Each foot of a motion platform needs a top plate that joins the floor, the base frame and the two brackets that carry the legs. With y measured outward from the platform's centre and x across, it meets two M24 floor anchors at x ±157, y 785; six M10 screws into the 234 mm wide frame arm below at x ±33, y 482, 515 and 548; two 22 mm cable conduits at x ±230, y 644; and two upright socket plates at x ±126, y 612, whose 38 x 10 mm tabs must float 1 mm each way along x. The brackets stand between x 58 and 184 on each side, from y 531 to 706, and in an overrun together bring up to 17 kN down and 8 kN outward, and each 5.8 kN toward the other, at y 501 and 155 mm above the plate; the foot's 6 mm side walls locate under its edges. We need 90 a year.

Everything on the foot refers to this plate, so I cut all its holes and slots in one laser setting from 10 mm S235, which welds well to brackets and walls.

The outline, 531 mm wide, follows the conduits and most of each bracket. Only the front of each bracket's outer side, 12 mm thick, hangs over the edge, by 43 to 53 mm along y, which leaves at least 121 mm to weld. Even if that side alone took its bracket's 8.5 kN down and 4 kN outward, their net moment about the weld's middle would be 0.6 kN m, and a single fillet of 3 mm throat would see about 105 MPa. The 5.8 kN toward the other bracket tips and turns this one on its two sides, 114 mm apart, which adds up to 7.9 kN upright and 7.3 kN along the weld; with all 5.8 kN across it too, it would see about 130 MPa, where a weld in S235 bears some 200. At the anchors it keeps at least 30 mm from hole centre to the notched edge, so a 44 mm washer stands fully on the plate. Toward the centre a round nose of 162 mm radius reaches in to y 427, which puts 52 mm of plate beyond the first pair of screws and covers the arm's width there.

The anchor holes are 26 mm and the screw holes 11 mm. The conduit holes have 0.4 mm of play, and the socket plates' slots are 40.4 x 10.4 mm, for the float. Notches along the edges take the walls' tabs. The nose has a 30 degree bevel, 14 mm wide, milled after cutting.

CAD program (CadQuery, mm):

```python
"""Foot plate."""

from math import cos, radians, sin, tan
import cadquery as cq

PLATE = 6
RIB = 10
SLOT_PLAY = 0.4
CLEAR = {3: 3.4, 4: 4.5, 5: 5.5, 6: 6.6, 10: 11}
BOLT_X, BOLT_Y, BOLT_PITCH = 66, 515, 33
FOOT_SIDE, FOOT_REAR, FOOT_FRONT = (30, 565), (120, 641), (-52, -347)  # direction of the normal, distance
FOOT_CORNER_R, FOOT_SIDE_R, FOOT_BAY_R = 25, 30, 150
FOOT_SIDE_TAB = 152
FOOT_REAR_TAB = 80
SOLE_FROM = 530
NOSE_Y, NOSE_R, BEVEL_W, BEVEL_SLOPE, BEVEL_SWEEP, BEVEL_RUN = 589, 162, 14, 30, 44, 70
ANCHOR_X = 157
ANCHOR_Y = 785
ANCHOR_D = 26
BRACKET_X, BRACKET_W = 121, 102
ELBOW_D = 22
ELBOW_X = 230
ELBOW_Y = 644
PANEL_Y = 612
PANEL_W = 92
PANEL_X = BRACKET_X + (BRACKET_W - PANEL_W) / 2
PANEL_TAB = 38
PANEL_FLOAT = 1


def polar(r, angle):
    return cq.Vector(r * cos(radians(angle)), r * sin(radians(angle)), 0)


def meet(a, b):
    """Where two straight edges cross; each is the direction of its normal and its distance from the origin."""
    m, n = polar(1, a[0]), polar(1, b[0])
    across = m.x * n.y - m.y * n.x
    return cq.Vector((a[1] * n.y - b[1] * m.y) / across, (b[1] * m.x - a[1] * n.x) / across, 0)


def left(v):
    return cq.Vector(-v.x, v.y, v.z)


FOOT_BAY, FOOT_CORNER, FOOT_SHOULDER = meet(FOOT_REAR, (0, 0)), meet(FOOT_REAR, FOOT_SIDE), meet(FOOT_SIDE, FOOT_FRONT)
FOOT_BOLTS = [(i * BOLT_X / 2, BOLT_Y + j * BOLT_PITCH) for i in (-1, 1) for j in (-1, 0, 1)]


def edge_web(edge, corner, along):
    """A web that lies flush under a straight edge of the foot, that far from a corner: both sides."""
    at = corner + polar(along, edge[0] + 90) - polar(PLATE / 2, edge[0])
    return [(at, edge[0] + 90), (left(at), 90 - edge[0])]


PANEL_WEBS = {"Socket plate": (PANEL_TAB + 2 * PANEL_FLOAT, RIB, [(cq.Vector(PANEL_X, PANEL_Y, 0), 0), (cq.Vector(-PANEL_X, PANEL_Y, 0), 180)])}
FOOT_WEBS = {
    "Foot side web": (FOOT_SIDE_TAB, PLATE, edge_web(FOOT_SIDE, FOOT_CORNER, -FOOT_CORNER_R - 2 - FOOT_SIDE_TAB / 2)),
    "Foot rear web": (FOOT_REAR_TAB, PLATE, edge_web(FOOT_REAR, FOOT_CORNER, FOOT_CORNER_R + 1 + FOOT_REAR_TAB / 2)),
}


def cut_slots(body, webs):
    """Cuts the notches and slots of a table of webs into the plate."""
    for tab, thick, copies in webs.values():
        for at, angle in copies:
            slot = cq.Workplane("XY").box(tab + SLOT_PLAY, thick + SLOT_PLAY, RIB, centered=(True, True, False))
            body = body.cut(slot.rotate((0, 0, 0), (0, 0, 1), angle).translate(at))
    return body


def foot_blank():
    front = meet(FOOT_FRONT, (90, SOLE_FROM))
    half = [front, FOOT_SHOULDER, FOOT_CORNER]
    blank = cq.Workplane("XY").polyline([*half, FOOT_BAY, *map(left, half[::-1])]).close().extrude(RIB)
    for corner, radius in ((FOOT_SHOULDER, FOOT_SIDE_R), (FOOT_CORNER, FOOT_CORNER_R), (FOOT_BAY, FOOT_BAY_R)):
        blank = blank.edges("|Z").filter(lambda e: abs(e.Center().y - corner.y) < 0.01).fillet(radius)
    return blank


def nose_bevel():
    """What the bevel takes off the nose: round it, then running out along both tangents."""
    slope = tan(radians(BEVEL_SLOPE))
    start = -90 - BEVEL_SWEEP
    plane = cq.Plane(origin=(0, NOSE_Y, 0), xDir=polar(1, start), normal=polar(1, start - 90))
    profile = [(NOSE_R - BEVEL_W - 1, RIB + slope), (NOSE_R + 1, RIB - (BEVEL_W + 1) * slope), (NOSE_R + 1, RIB + slope)]
    bend = cq.Workplane(plane).polyline(profile).close().revolve(2 * BEVEL_SWEEP, (0, 0, 0), (0, 1, 0))
    run = cq.Workplane(plane).polyline(profile).close().extrude(BEVEL_RUN)
    return bend.union(run).union(run.mirror("YZ"))


part = foot_blank().union(cq.Workplane("XY").center(0, NOSE_Y).circle(NOSE_R).extrude(RIB))
part = cut_slots(part, FOOT_WEBS | PANEL_WEBS)
for d, places in (
    (ANCHOR_D, [(ANCHOR_X, ANCHOR_Y), (-ANCHOR_X, ANCHOR_Y)]),
    (CLEAR[10], FOOT_BOLTS),
    (ELBOW_D + 0.4, [(ELBOW_X, ELBOW_Y), (-ELBOW_X, ELBOW_Y)]),
):
    part = part.cut(cq.Workplane("XY").pushPoints(places).circle(d / 2).extrude(RIB))

result = part.cut(nose_bevel())
```
